Two level ribs, 24 a year, form the floor and roof of the arm that carries a vacuum furnace's door of about 170 kg and swings 105°. Seen from above and measured from the hinge axis, where a 57.15 mm tube stands, the arm's front skin leaves the tube at 35°, bends with an inside radius of 400 mm and runs on 218.7 mm in front of the axis to an end plate 648.7 mm across; a closing plate stands between the ribs out to 219 mm. The door's 31.69 mm pivot pin is 610 mm across and 177 mm in front, an 18.99 mm steady pin is 293 mm across and 153 mm in front, and near the pivot, at the ribs' level, the door's dome reaches 127 mm in front; the lower rib takes the door's weight on a washer round the pivot pin.

Each rib ties tube, skin and pins together in one plane, so it is a flat profile cut from 12.7 mm S235 plate, which welds to tube and skin.

The front edge follows the inside of the skin, with the same 400 mm radius. At the hinge the rib ends in a half-round seat against the tube, so the weld runs round half of it. The back edge lies 147 mm in front of the hinge axis near the pivot, 20 mm clear of the dome, then slants back toward the hinge. There the rib is deep enough to cover the closing plate.

The lower rib is bent locally where the door rests on it, 42 mm from the skin. Over a strip 80 mm wide that gives 1,670 × 42 / (80 × 12.7² / 6) = 33 MPa, without counting the end plate's help.

Both pin holes are bored through the two ribs in line once the arm is welded, as welding would pull separately finished holes out of line and tilt the pins.

The model, in OpenSCAD:

```openscad
// Arm rib.

$fn = 96;

T6 = 6.35;
T13 = 12.7;
HINGE_X = -610;
HINGE_Y = -75;
HINGE_TUBE_D = 57.15;
ARM_FRONT = -300;
ARM_BACK = -222;
ARM_END = 45;
ARM_SLANT = 35;
ARM_R = 400;
PIVOT_Y = -252;
PIVOT_D = 31.75;
STEADY_X = -317;
STEADY_Y = -228;
STEADY_D = 19.05;
eps = 0.01;

// Start, corner and end of the arm's skin, at its inner face
r = HINGE_TUBE_D / 2;
front = ARM_FRONT + T6 - HINGE_Y;
start = [-r * sin(ARM_SLANT), -r * cos(ARM_SLANT)];
corner = [start[0] + (start[1] - front) / tan(ARM_SLANT), front];
end = [ARM_END - HINGE_X, front];
back = ARM_BACK - HINGE_Y;

// Centre of the bend between the slanted and the straight front edge
bend = [corner[0] + ARM_R * tan(ARM_SLANT / 2), front + ARM_R];
bend_steps = 40;

module holes(d, z0, z1, at = [[0, 0]]) {
    for (p = at)
        translate([p[0], p[1], z0 - eps])
            cylinder(d = d, h = z1 - z0 + 2 * eps);
}

module outline() {
    polygon(concat(
        [start],
        [for (i = [0 : bend_steps])
            let (a = 270 - ARM_SLANT * (1 - i / bend_steps))
            bend + ARM_R * [cos(a), sin(a)]],
        [[end[0] - T6, end[1]], [end[0] - T6, back], [440, back], [150, -30], [15, 24]]
    ));
}

module rib() {
    difference() {
        linear_extrude(T13) outline();
        holes(HINGE_TUBE_D, 0, T13);
        holes(PIVOT_D, 0, T13, [[-HINGE_X, PIVOT_Y - HINGE_Y]]);
        holes(STEADY_D, 0, T13, [[STEADY_X - HINGE_X, STEADY_Y - HINGE_Y]]);
    }
}

rib();
```
